Fourteen cables and hoses, laid in two rows 31.6 and 24.2 mm wide and 7.3 mm deep together, have to be squeezed against a flat steel tongue so that they cannot slip when a robot's shoulder swings them. Taking the axis of the motor above as datum, the tongue's underside lies 29.2 mm below it, 54 mm wide and 11 mm long, the first 3 mm of it a bend, with M3 threads at x = ±23.5 in the middle of the flat 8 mm; a rubber liner, 0.8 mm thick when squeezed, goes all round the bundle, and the clamped set must slide through a bore of 41 mm radius about the same axis. Production is 3,000 a year, without a progressive press tool.

A strip of 1 mm steel, 8 mm wide, is laser-cut flat, formed over a mandrel and zinc-plated. It has two feet for the screws and a trough between them.

Inside, the trough is 37 mm wide and 8.4 mm deep. Less the liner, that leaves 35.4 × 6.8 mm for a bundle of 31.6 × 7.3. This presses the bundle together by 0.5 mm, and the feet still stop the saddle before the hoses are crushed. In a trough 1 mm deeper, the feet would meet the tongue with 0.5 mm still free, and the harness would not be squeezed. The grip on the harness is to be tested.

The bore decides the lower corners. Square ones, 19.5 mm out and 38.6 mm down, would lie 43.2 mm from the axis and jam. The sides therefore slope inward to a floor 24 mm wide, whose corners lie 40.4 mm out, and the narrower row fits between the slopes. The bends have a 1 mm inner radius, equal to the sheet.

The model, in CadQuery:

```python
"""Harness saddle. The origin lies on the motor's axis, level with the root of the tongue; y is up, and z runs along the tongue to its free end."""

import math

import cadquery as cq

CLEAR = {2.5: 2.9, 3: 3.4, 4: 4.5, 5: 5.5, 6: 6.6, 8: 9}
HOLDER_TONGUE = (27, -29.2, 11)
SADDLE_T, SADDLE_Z, SADDLE_SCREW, SADDLE_BEND = 1, (3, 11), 23.5, 1
SADDLE_SIDE = [(19, -34.9), (12, -38.1)]  # the corners of its middle line

SADDLE_HOLES = [(x, sum(SADDLE_Z) / 2) for x in (SADDLE_SCREW, -SADDLE_SCREW)]


def saddle_side(d):
    """The sharp corners of its +x half, from the foot's end inward, at d above the middle of its sheet."""
    half, under, _ = HOLDER_TONGUE
    (x0, y0), (x1, y1) = SADDLE_SIDE
    slope = math.atan2(y0 - y1, x0 - x1)
    foot = under - SADDLE_T / 2 + d
    return [
        (half, foot),
        (x0 - d, foot),
        (x0 - d, y0 + d * math.tan(math.pi / 4 - slope / 2)),
        (x1 - d * math.tan(slope / 2), y1 + d),
    ]


def bend(body, corners, radius):
    """Round the edges at these corners and at their mirror images."""
    edges = [
        body.edges(cq.selectors.NearestToPointSelector((s * x, y, sum(SADDLE_Z) / 2))).val()
        for x, y in corners
        for s in (1, -1)
    ]
    return body.newObject(edges).fillet(radius)


(a, b), under = SADDLE_Z, HOLDER_TONGUE[1]
top, bottom = saddle_side(SADDLE_T / 2), saddle_side(-SADDLE_T / 2)
outline = [
    *top,
    *((-x, y) for x, y in top[::-1]),
    *((-x, y) for x, y in bottom),
    *bottom[::-1],
]

part = cq.Workplane("XY", origin=(0, 0, a)).polyline(outline).close().extrude(b - a)
part = bend(part, [bottom[1], *top[2:]], SADDLE_BEND)
part = bend(part, [top[1], *bottom[2:]], SADDLE_BEND + SADDLE_T)

holes = (
    cq.Workplane("XZ", origin=(0, under + 1, 0))
    .pushPoints(SADDLE_HOLES)
    .circle(CLEAR[3] / 2)
    .extrude(SADDLE_T + 2)
)

result = part.cut(holes)
```
